- Holds a lift motor on the front end of a drone's boom.
- Datum: the point where the rotor axis crosses the boom's axis; y runs aft along the boom, z up the rotor axis.
- Boom: carbon tube, 22 mm outside and 20 mm inside. It begins at y 20.3 and has a 3.1 mm cross hole at y 42, parallel to the rotor axis.
- Motor: 34 mm across and 29 mm high, on a 32 mm base with four M3 threads on a 25 mm circle and a pilot 11.4 mm across, 1.5 mm long. The base is 4 mm thick and open between its four arms; one gap, 11 mm wide, faces the boom. The bell begins 4.5 mm above the motor's seat. The propeller sits on its top.
- The motor's leads, a 4 mm bundle, run from its base into the boom's bore.
- Load: 28 N of thrust and 0.58 N m of torque at the peak.
- Outdoors, in dust and showers.
- 4,000 a year.

Thrust, torque and the rotor's angle all have to pass into a thin tube, and the leads must get past a turning bell. PA6-GF30 is stiff enough, and 4,000 a year carry a mould with one slide for the boom's socket.

The motor stands on a 2 mm floor in a 40 mm cup, with about 1 mm of air round its bell. The boom enters 35 mm deep and is bonded. At the socket's mouth the thrust makes 28 N × 55 mm = 1.5 N m. The socket widens from 22.3 to 22.9 mm, so that the slide draws; the adhesive fills the difference. A 3 mm pin through pod and boom sets the rotor's angle and backs up the bond.

A 5 mm tunnel at floor level leads the wires under the bell into the boom. A tapered neck blends cup and sleeve.

CAD program (CadQuery, mm):

```python
"""Front pod."""

import math
import cadquery as cq

DRAFT = 1
WALL = 1.8
CORNER_R = WALL / 2
GLUE = 0.1  # bond line
BOOM_D = 22
SLEEVE_D = 25.4
POD_D, POD_LOW, POD_HIGH, POD_FLOOR, POD_BACK, POD_PIN_Y, POD_PIN_HOLE = 40, -11, 10, -1, 55, 42, 3.1
POD_NECK = [(5, 18.6, -10.4, 9.4, 4), (18, 15.8, -11.8, 11.2, 2.8), (30, 13.9, -12.7, 12.5, 2.2), (46, 12.7, -12.7, 12.7, 2)]  # blend into the sleeve: y, half width, bottom, top, fullness
TUNNEL_D, TUNNEL_Y, TUNNEL_Z = 5, 14.5, -0.6  # leads the front motor's cores under its bell
LEAD_WINDOW = 12
MOTOR_CROSS = 25  # four M3 on a 25 mm circle
LIFT_MOTOR = dict(d=34, h=29, base=32, foot=4, stator=28, stack=16, shaft=4, bearing=(9, 4), pilot=(11.4, 1.5), cross=MOTOR_CROSS, screw=3)


def cup(d, z0, z1, r=CORNER_R):
    """A round pocket that is d across at its mouth z0, with a radius round its floor z1."""
    depth = abs(z1 - z0)
    way = 1 if z1 > z0 else -1
    cone = cq.Solid.makeCone(
        d / 2,
        d / 2 - depth * math.tan(math.radians(DRAFT)),
        depth,
        cq.Vector(0, 0, z0),
        cq.Vector(0, 0, way),
    )
    return cq.Workplane(obj=cone).faces(">Z" if way > 0 else "<Z").edges().fillet(r)


def eased(rows, count, sized):
    """Rows at even steps, on curves that pass through the given ones and never overshoot them."""
    steps = [math.hypot(b[0] - a[0], max(abs(b[i] - a[i]) for i in sized)) for a, b in zip(rows, rows[1:])]
    rates = [[(v - u) / h for u, v in zip(a, b)] for a, b, h in zip(rows, rows[1:], steps)]
    slopes = [rates[0], *([2 * p * q / (p + q) if p * q > 0 else 0 for p, q in zip(a, b)] for a, b in zip(rates, rates[1:])), rates[-1]]
    out = []
    for i in range(count):
        s, k = i * sum(steps) / (count - 1), 0
        while k < len(steps) - 1 and s > steps[k]:
            s, k = s - steps[k], k + 1
        t, h = s / steps[k], steps[k]
        out.append([(1 + 2 * t) * (1 - t) ** 2 * a + t * (1 - t) ** 2 * h * p + t * t * (3 - 2 * t) * b + t * t * (t - 1) * h * q
                    for a, b, p, q in zip(rows[k], rows[k + 1], slopes[k], slopes[k + 1])])
    return out


def oval(y, half, low, high, full):
    points = []
    for k in range(24):
        c, s = math.sin(k * math.pi / 12), -math.cos(k * math.pi / 12)
        rise = high if s > 0 else -low
        r = (abs(c) ** full + abs(s) ** full) ** (-1 / full)
        points.append(cq.Vector(half * r * c, y, rise * r * s))
    return cq.Wire.assembleEdges([cq.Edge.makeSpline(points, periodic=True, parameters=list(range(25)))])


def pod_cup():
    return (
        cq.Workplane("XZ")
        .polyline([(0, POD_LOW), (POD_D / 2 - 0.6, POD_LOW), (POD_D / 2, 0), (POD_D / 2 - 0.4, POD_HIGH), (0, POD_HIGH)])
        .close()
        .revolve(360, (0, 0, 0), (0, 1, 0))
    )


def along_boom(d, y0, y1, z=0):
    """A round bar from y0 back to y1."""
    return cq.Workplane("XZ", origin=(0, y0, z)).circle(d / 2).extrude(y0 - y1)


def pod_socket(reach=POD_BACK):
    """The boom's seat and the way of the motor's leads."""
    seat = cq.Solid.makeCone(
        (BOOM_D + GLUE) / 2,
        (BOOM_D + GLUE + 0.018 * (reach - 10)) / 2,
        reach - 10,
        cq.Vector(0, 10, 0),
        cq.Vector(0, 1, 0),
    )
    return (
        cq.Workplane(obj=seat)
        .cut(cq.Workplane("XY").circle(POD_D / 2).extrude(20, both=True))
        .union(along_boom(TUNNEL_D, TUNNEL_Y, POD_D / 2 + 2, TUNNEL_Z))
    )


neck = cq.Solid.makeLoft([oval(*row) for row in eased(POD_NECK, 7, (1,))])

housing = (
    pod_cup()
    .union(along_boom(SLEEVE_D + 0.6, 11, POD_BACK))
    .union(cq.Workplane(obj=neck))
    .cut(cup(POD_D - 3.4, 14, POD_FLOOR))
    .cut(cup(POD_D - 3.8, -14, POD_FLOOR - 2))
    .union(along_boom(TUNNEL_D + 2, TUNNEL_Y, POD_D / 2 - 1, TUNNEL_Z))
    .cut(pod_socket())
)

lead_slot = (
    cq.Workplane("XY", origin=(0, LEAD_WINDOW - 3, POD_FLOOR - 3))
    .box(TUNNEL_D, TUNNEL_Y - LEAD_WINDOW + 3, 4, centered=(True, False, False))
)

motor_seat_holes = (
    cq.Workplane("XY", origin=(0, 0, POD_FLOOR - 3))
    .polarArray(MOTOR_CROSS / 2, 45, 360, 4)
    .circle(3.2 / 2)
    .pushPoints([(0, 0)])
    .circle((LIFT_MOTOR["pilot"][0] + 0.1) / 2)
    .pushPoints([(0, -LEAD_WINDOW)])
    .circle(6.5 / 2)
    .extrude(4)
)

pin_hole = cq.Workplane("XY", origin=(0, POD_PIN_Y, 0)).circle(POD_PIN_HOLE / 2).extrude(15, both=True)

result = housing.cut(lead_slot).cut(motor_seat_holes).cut(pin_hole)
```
